- Where each arm of a spraying drone enters the body, spray and rinsing water must be kept out of the socket. This part does that.
- Arm: a hexagonal aluminium bar, 28 mm across flats with 2 mm corner radii. It is fixed and doesn't move.
- Body: an almost upright flat face round the arm, reaching 24 mm above and 26 mm below the arm's axis; its foot lies 1 mm further in than its top. The socket's mouth in it is a hexagon 30 mm across flats. Take this face as zero.
- Canopy: its skirt stands 1 to 4 mm out from that face. Round the arm it has an arch 50 mm across, open at the bottom, and it lifts off upward.
- Along the arm, 43 mm are free from the face to the next fitting.
- It goes on over the arm's inner end before the arm enters the body, and must stay put without tools or adhesive.
- -20 to 50 °C, sun, pesticides. 12,000 a year.

The boot has to seal on the arm and on the body's face, and hold itself there. EPDM stands sun, water and spray, and is pressed and cured round a hexagonal core.

The bore is 26.5 mm across flats on a 28 mm arm, so the rubber is stretched by about 6%. That seals all six flats and gives the grip. The boot is 14.5 mm long and is pushed hard against the body, all round. It can't keep a squeeze of 1.5 mm: in rubber with a modulus of 3.5 MPa that takes about 400 N, and the grip holds only about 55 N (0.08 MPa on 1400 mm², with friction of 0.5). So it springs back until at most 0.2 mm is left (1.5 mm × 55/400). Those 55 N still press the end face on the socket's rim with about 0.05 MPa, which is enough against spray and running water. The face leans by about 1°, and the soft boot tilts with it.

It is moulded 47 mm across, and the stretch swells it to about 48 mm on the arm. That leaves about 1 mm to the canopy's 50 mm arch, so the canopy lifts off without disturbing it. Its edge comes level with the top of the flat face and stays 2 mm inside it below; the seal lies further in, round the socket's mouth. Thirty shallow flutes run along the outside, and they stop 2 mm short of the sealing face, which stays whole.

The model, in CadQuery:

```python
"""Arm boot, as moulded. z runs out along the arm, from the end that presses on the body's face."""

import math
import cadquery as cq

HEX_AF = 28
BOOT_D = 47
BOOT_L = 14.5
BOOT_FLUTES = 30
BOOT_GRIP = 1.5

r = BOOT_D / 2
boot = (
    cq.Workplane("XZ")
    .polyline([(0, 0), (r, 0), (r - 0.3, BOOT_L - 2), (r - 2.3, BOOT_L), (0, BOOT_L)])
    .close()
    .revolve(360, (0, 0, 0), (0, 1, 0))
)
flutes = (
    cq.Workplane("XY", origin=(0, 0, 2))
    .polarArray(r + 0.2, 0, 360, BOOT_FLUTES)
    .circle(2.4 / 2)
    .extrude(BOOT_L - 2)
)
hexagon = (
    cq.Workplane("XY")
    .polygon(6, 2 * (HEX_AF - BOOT_GRIP) / math.sqrt(3))
    .extrude(BOOT_L)
    .edges("|Z")
    .fillet(2)
)

result = boot.cut(flutes).cut(hexagon)
```
